- Job: rear half of a drone camera's tilting housing. It holds the tilt servo and ends the tilt, which runs 90 degrees up and down from level. 200,000 a year.
- Datum: centre of the tilt axis; x along it, y up, z along the line of sight; mm.
- Front half: meets at z 0, outline 18.6 x 17.6 with 3 corner chamfers, two 1.76 holes 3 deep at y ±5.9; joined for good.
- Servo: x -6.8 to 6.9, 8 high, z -10.9 to 4.1. Its gear towers reach on to x 8.1, between z -6.2 and 3.4. Leads leave at -x.
- Right cheek: 5.2 round seat, x -10.1 to -12.4; seven leads pass through it.
- Left cheek, from x 10.1: a fixed 5 diameter journal enters the housing. Around it is a pocket of 5.95 radius to x 11.15, with flat stop faces 1.1 ahead of the axis, above and below.
- A wall stands 16 behind the axis.
- Servo torque at a stop: 0.02 N m.

The rear half is a 13.5 mm deep box, injection moulded in ABS so that it can be glued to the front. Two 1.6 mm pegs align the halves.

Its depth makes the rear corners critical. Left square they would sweep about 16 mm and rub on the wall; rounded to 2.6 mm they sweep 15.1.

Ribs hold the servo above, below, behind and at its lead end, with about 0.1 mm play. Above and below, that is the play at the seam; the ribs' draft brings it to nothing at the servo's rear. Behind and beside it there is room for the leads, which leave through a half trunnion, 5 mm outside and 2.9 inside.

The stop is a lug on the left side, 1.6 mm wide, which lies 3.7 to 5.7 mm behind the axis. At either end of the range it is 0.3 mm from a stop face, so it touches 3 degrees later. There 0.02 N m gives 3.5 N on the lug, under 7 MPa of bending, which ABS carries easily.

The model, in OpenSCAD:

```openscad
// Camera back. The housing's rear half, whose ribs locate the servo, with the tilt's stop lug.

$fn = 96;
eps = 0.01;

ABS_WALL = 1.05;
DRAFT = 0.6;
CAM_W = 18.6;
CAM_H = 17.6;
CAM_CHAMFER = 3;
CAM_BACK = 13.5;
TRUNNION_D = 5;
TRUNNION_X = 12;
SHOULDER_X = 9.95;
PEG_D = 1.6;
PEG_Y = 5.9;
// the lug beside the journal that ends the tilt just past its range
STOP_W = 1.6;
STOP_RS = [3.7, 5.7];
STOP_X = 10.85;
SERVO_L = 15;
SERVO_T = 8;
SERVO_XS = [-6.8, 6.9];
SERVO_NOSE = 4.1;
SIDES = [1, -1];

function about(middle, size) = [middle - size / 2, middle + size / 2];

// A round boss or core pin along z, d across at its tip.
module pin(d, root, tip) {
    length = tip - root;
    translate([0, 0, root])
        cylinder(h = length, r1 = d / 2 + length * tan(DRAFT), r2 = d / 2);
}

// A rib, pad or pocket along z that spans xs and ys at its tip.
module pad(xs, ys, root, tip) {
    length = abs(tip - root);
    grow = length * tan(DRAFT);
    w = abs(xs[1] - xs[0]);
    h = abs(ys[1] - ys[0]);
    translate([(xs[0] + xs[1]) / 2, (ys[0] + ys[1]) / 2, root])
        mirror([0, 0, tip < root ? 1 : 0])
            linear_extrude(height = length, scale = [w / (w + 2 * grow), h / (h + 2 * grow)])
                square([w + 2 * grow, h + 2 * grow], center = true);
}

// A locating peg with a lead-in.
module peg(length) {
    r = PEG_D / 2;
    rotate_extrude()
        polygon([[0, -eps], [r, -eps], [r, length - 0.3], [r - 0.3, length], [0, length]]);
}

module camera_outline(inset = 0) {
    w = CAM_W - 2 * inset;
    h = CAM_H - 2 * inset;
    c = CAM_CHAMFER - 0.6 * inset;
    hull() {
        square([w, h - 2 * c], center = true);
        square([w - 2 * c, h], center = true);
    }
}

// The outline at height root, narrowing by the draft down to a floor at tip with rounded edges.
module tub(inset, root, tip, radius) {
    layer = 0.001;
    steps = 24;
    middle = (root - tip - radius) * tan(DRAFT) + radius / cos(DRAFT);
    hull() {
        translate([0, 0, root - layer])
            linear_extrude(height = layer)
                camera_outline(inset);
        for (i = [0 : steps]) {
            a = DRAFT + i * (90 - DRAFT) / steps;
            translate([0, 0, tip + radius * (1 - sin(a))])
                linear_extrude(height = layer)
                    offset(delta = -(middle - radius * cos(a)))
                        camera_outline(inset);
        }
    }
}

// The half of the shoulders and of the hollow trunnion that lies below the housing's seam.
module trunnions() {
    wall = CAM_W / 2 - 0.5;
    rotate([0, 90, 0]) rotate([0, 0, -90]) {
        rotate_extrude(angle = 180)
            polygon([
                [0, -wall], [3.5, -wall], [3.5, -SHOULDER_X], [TRUNNION_D / 2, -SHOULDER_X],
                [TRUNNION_D / 2, 0.3 - TRUNNION_X], [TRUNNION_D / 2 - 0.2, -TRUNNION_X], [0, -TRUNNION_X]
            ]);
        rotate_extrude(angle = 180)
            translate([0, wall])
                square([3.5, SHOULDER_X - wall]);
    }
}

module trunnion_bores() {
    bore_r = TRUNNION_D / 2 - ABS_WALL;
    rotate([0, 90, 0]) {
        translate([0, 0, -1 - TRUNNION_X])
            cylinder(h = TRUNNION_X, r = bore_r);
        // the mouth is flared for the leads
        translate([0, 0, -TRUNNION_X - eps])
            cylinder(h = 0.8 + eps, r1 = bore_r + 0.35 + eps / 2, r2 = bore_r - 0.05);
        translate([0, 0, 1])
            cylinder(h = TRUNNION_X, r = TRUNNION_D / 2 + 0.1);
    }
}

module room() {
    difference() {
        tub(ABS_WALL, eps, ABS_WALL - CAM_BACK, 2.6 - ABS_WALL);
        for (side = SIDES) {
            pad(about(0, ABS_WALL), [side * (SERVO_T / 2 + 0.1), side * CAM_H], -CAM_BACK, 2 * eps);
            translate([0, side * PEG_Y, 0])
                pin(PEG_D + 0.2, -CAM_BACK, 2 * eps);
        }
        pad([-CAM_W, SERVO_XS[0] - 0.12], about(0, ABS_WALL), -CAM_BACK, -5);
        pad(about(0, ABS_WALL - 0.02), about(0, SERVO_T + 1), -CAM_BACK, SERVO_NOSE - SERVO_L - 0.1);
    }
}

module back() {
    difference() {
        union() {
            tub(0, 0, -CAM_BACK, 2.6);
            trunnions();
            pad([CAM_W / 2 - 0.5, STOP_X], about(0, STOP_W), -STOP_RS[0], -STOP_RS[1]);
            pad([CAM_W / 2 - 0.5, SHOULDER_X - 0.05], about(0, STOP_W + 0.05), -3, -STOP_RS[0] - eps);
        }
        room();
        trunnion_bores();
    }
    for (side = SIDES)
        translate([0, side * PEG_Y, 0])
            peg(2.6);
}

back();
```
